A visor on a wet bench carries a hollow rail along its lower edge, in which the top edges of two sliding shields run. This part closes the rail at each end and holds its front board.
Sizes in mm, from the rail's outer end and lower edge:
- The polypropylene back board and the removable front board, 8 thick, stand 33 apart. Both are 49 high.
- The front board is held by two countersunk M4 × 20 screws at each end, 10 from the end and 12 and 39 above the lower edge.
- The shields come to within 38 of the rail's end. A strip on the back board is cut to length to meet this part.
- The operator lifts the visor by the rail with about 35 N. Assume that one end takes it all, at the front board.
- Acid splashes and vapour reach it.
- Make 80 a year.

A solid block does both jobs, as spacer and as cap. It is routed from 20 mm PP sheet to 33 × 49 mm, so it fills the rail's section. PP stands the splashes and can be welded to the back board, so no screw is needed there.

The front board has to come off, so the block's front edge has two threaded M4 holes, 12 and 39 mm above the lower edge. The screws lie 10 mm from the rail's end. A length of 20 mm puts them in the middle, with 8 mm of plastic on each side, and stays 18 mm clear of the shields. Of each screw, 20 - 8 = 12 mm is in the thread; the holes are 16 mm deep, so the tips don't touch bottom.

Lifting with 35 N at the front board's outer face, 33 + 8 = 41 mm out, bends the block at its weld by 35 × 41 / (20 × 49² / 6) = 0.18 MPa.

The model, in CadQuery:

```python
"""Rail end, laid flat: x runs from the front board to the back board, y up from the rail's lower edge, z along the rail."""

import cadquery as cq

T = 12  # thickness of the back board
BLIND_TAP = 16  # depth of the small blind threads
PANE_T = 6
VISOR_HEM = (168, 1243)
RAIL_Y, RAIL_X, RAIL_Z = VISOR_HEM[0] - PANE_T / 2, 615, (VISOR_HEM[1], 1292)
RAIL_FRONT = ((1, RAIL_X), (112, 120), RAIL_Z)
RAIL_END = ((RAIL_X - 20, RAIL_X), (RAIL_FRONT[1][1], RAIL_Y - T), RAIL_Z)
RAIL_SCREW_Z = (1255, 1282)


def size(ends):
    return ends[1] - ends[0]


thick, width, height = (size(ends) for ends in RAIL_END)

screws = (
    cq.Workplane("YZ")
    .pushPoints([(z - RAIL_Z[0], thick / 2) for z in RAIL_SCREW_Z])
    .circle(4 / 2)
    .extrude(BLIND_TAP)
)

result = cq.Workplane("XY").box(width, height, thick, centered=False).cut(screws)
```
